- Ten of these turn with the shaft in a wet clutch; 1.5 million are needed a year.
- Shaft spline: 36 teeth, module 1.25, 25-degree flanks, 47.5 mm outside. The plate must slide on it freely.
- Friction rings, 102 mm inside, 134 outside and 0.4 thick, are bonded to both faces. The lined plate may be 1.8 mm thick at most.
- Torque: 110 N·m from both faces together.
- The surrounding drum's teeth reach in to a radius of 68 mm.
- Three spring guides, up to 14.6 mm across, pass through the pack on a radius of 39 mm, 120 degrees apart, and turn with the shaft.
- Oil at -40 to 120 °C.

Ten plates add up, so each should be thin, and the spline teeth set the limit. The 110 N·m puts 134 N on each of 36 teeth. At 0.8 mm thick and 1.9 mm of contact height that is about 90 MPa, which spring steel bears. With both linings the plate is 1.6 mm thick.

It is blanked in one flat piece. The spline hole has 0.2 mm of play, so the plate slides apart from its neighbours when the clutch opens.

The spring guides need three holes, but I punch six, 60 degrees apart. With 36 spline teeth, the plate then fits in any of six positions, and the assembler has less to line up. The windows are 22 mm across, 3.7 mm clear around each guide. Webs 17 mm wide remain between them, and their outer edges end 1 mm inside the friction rings. The outside is 134 mm, 1 mm clear of the drum's teeth.

The part in FreeCAD (millimetres):

```python
"""Friction plate."""

import FreeCAD as App
import Part
from FreeCAD import Vector
from math import acos, cos, degrees, pi, radians, sin, tan


def polar(r, angle):
    return r * cos(radians(angle)), r * sin(radians(angle))


PRESSURE = 25  # the spline's flank angle, in degrees
CREST_PLAY = 0.4
CLUTCH_SPLINE = (1.25, 36, 47.5)
PLATE_D = 134
CORE_T = 0.8
WINDOW_D = 22
PLATE_PLAY = 0.2
SPRING_R = 39


def flank(m, z, d, pressure, thin):
    """Half the angle that an involute tooth spans at diameter d."""
    involute = lambda a: tan(a) - a
    a = radians(pressure)
    return degrees((pi / 2 - thin / m) / z + involute(a) - involute(acos(min(1, m * z * cos(a) / d))))


def spline_outline(m, z, diameters, pressure, play):
    sides = [(d, -1) for d in diameters] + [(d, 1) for d in reversed(diameters)]
    corners = [polar(d / 2, 360 * k / z + side * flank(m, z, d, pressure, -play)) for k in range(z) for d, side in sides]
    return [Vector(round(x, 2), round(y, 2), 0) for x, y in corners]


def spline_points(m, z, od, play=0, crest=CREST_PLAY):
    """A splined shaft's section; with play, the hole that takes it."""
    return spline_outline(m, z, (m * (z - 1), od + crest) if play else (m * (z - 2.5), od), PRESSURE, play)


points = spline_points(*CLUTCH_SPLINE, PLATE_PLAY)
bore = Part.Face(Part.makePolygon(points + points[:1])).extrude(Vector(0, 0, CORE_T))
windows = [Part.makeCylinder(WINDOW_D / 2, CORE_T, Vector(*polar(SPRING_R, 60 * k), 0)) for k in range(6)]

plate = Part.makeCylinder(PLATE_D / 2, CORE_T).cut([bore] + windows)

result = plate
Part.show(result)
```
